An operator runs our cable winder from this cabinet door, with 380 V gear behind it. From the centre of its face, x right and y up:

- The cabinet is 280 x 380 mm outside, of 1.2 mm steel, its front 18 mm behind the face. Lips round a 250 x 350 mm opening end 8 mm behind the face. A 10 mm foam seal goes between them and the door, squeezed by a third.
- Two weld-on hinges sit at the left edge, at y = ±120. The door opens 120 degrees.
- Keypad at (-22, 66), body 75.8 x 99.8 mm.
- Speed knob at (-55, -53) and stop button at (11, -53), with 22 mm necks.
- Lock at (88, 0), body 23.8 mm wide and 77.8 mm high with round ends.
- A switch plunger presses on the inside at (95, 145).
- The door's earth wire ends on the inside at (-95, 150), on an M6 weld stud with a 12 mm flange.

The shops are dusty, and we need 200 a year.

The door must keep dust out and hold four fittings. I laser-cut it from 1.2 mm DC01, fold it to a tray and powder-coat it. All openings come with the outline in one cut, and no press tool is needed for 200 a year.

The face is 280 x 380 mm, flush with the cabinet. With 1.2 mm sheet, 6.8 mm remains between the lips and its inside, which squeezes the 10 mm seal by a third.

The four flanges make the tray 16.5 mm deep. They stiffen the thin face against the seal, end 1.5 mm short of the cabinet and overlap its lips by 8.5 mm, so dust has to turn a corner before it meets the foam. Small ears on the flanges close the corners.

The keypad's opening is 76 x 100 mm, the lock's 24 x 78 mm with round ends, and the two round holes are 22.5 mm, each just over its fitting. The sheet stays plain where the switch's plunger presses.

Coated hinges are no sure earth, so the door needs its earth wire. The stud is welded on before coating, and its thread and the face of its flange are masked, so that the wire's ring meets bare metal.

The part in CadQuery (millimetres):

```python
"""Door. A tray with its face on z = 0 and its four flanges toward -z."""

import cadquery as cq

CABINET_W = 280
CABINET_H = 380
SHEET, BEND_R = 1.2, 1.2
FOLD = SHEET + BEND_R
SEAM_GAP = 0.2
DOOR_D = 16.5
DOOR_EAR = DOOR_D - FOLD - SHEET
KEYPAD_XZ = (-22, 66)
KEYPAD_CUT = (76, 100)
KNOB_XZ, STOP_XZ, DEVICE_HOLE = (-55, -53), (11, -53), 22.5
LOCK_XZ = (88, 0)
LOCK_CUT = (24, 78)
UP = (True, True, False)


def folded(plane, span, length):
    """A sheet folded down at both ends of its span."""
    edge = span / 2
    return (
        cq.Workplane(plane)
        .moveTo(-edge, -DOOR_D)
        .lineTo(-edge, -FOLD)
        .tangentArcPoint((-edge + FOLD, 0), relative=False)
        .lineTo(edge - FOLD, 0)
        .tangentArcPoint((edge, -FOLD), relative=False)
        .lineTo(edge, -DOOR_D)
        .lineTo(edge - SHEET, -DOOR_D)
        .lineTo(edge - SHEET, -FOLD)
        .tangentArcPoint((edge - FOLD, -SHEET), relative=False)
        .lineTo(-edge + FOLD, -SHEET)
        .tangentArcPoint((-edge + SHEET, -FOLD), relative=False)
        .lineTo(-edge + SHEET, -DOOR_D)
        .close()
        .extrude(length / 2 - FOLD, both=True)
    )


door = folded("XZ", CABINET_W, CABINET_H).union(folded("YZ", CABINET_H, CABINET_W))

# ears that close the corners
ears = cq.Workplane("XY", origin=(0, 0, -DOOR_D))
door = door.union(
    ears.rarray(1, CABINET_H - SHEET, 1, 2)
    .box(CABINET_W, SHEET, DOOR_EAR, centered=UP)
).union(
    ears.rarray(CABINET_W - SHEET, 1, 2, 1)
    .box(SHEET, CABINET_H - 2 * (SHEET + SEAM_GAP), DOOR_EAR, centered=UP)
)

cutouts = (
    cq.Workplane("XY")
    .pushPoints([KEYPAD_XZ])
    .rect(*KEYPAD_CUT)
    .pushPoints([KNOB_XZ, STOP_XZ])  # 22 holes, IEC 60947-5-1
    .circle(DEVICE_HOLE / 2)
    .pushPoints([LOCK_XZ])
    .slot2D(LOCK_CUT[1], LOCK_CUT[0], 90)
    .extrude(-SHEET)
)

result = door.cut(cutouts)
```
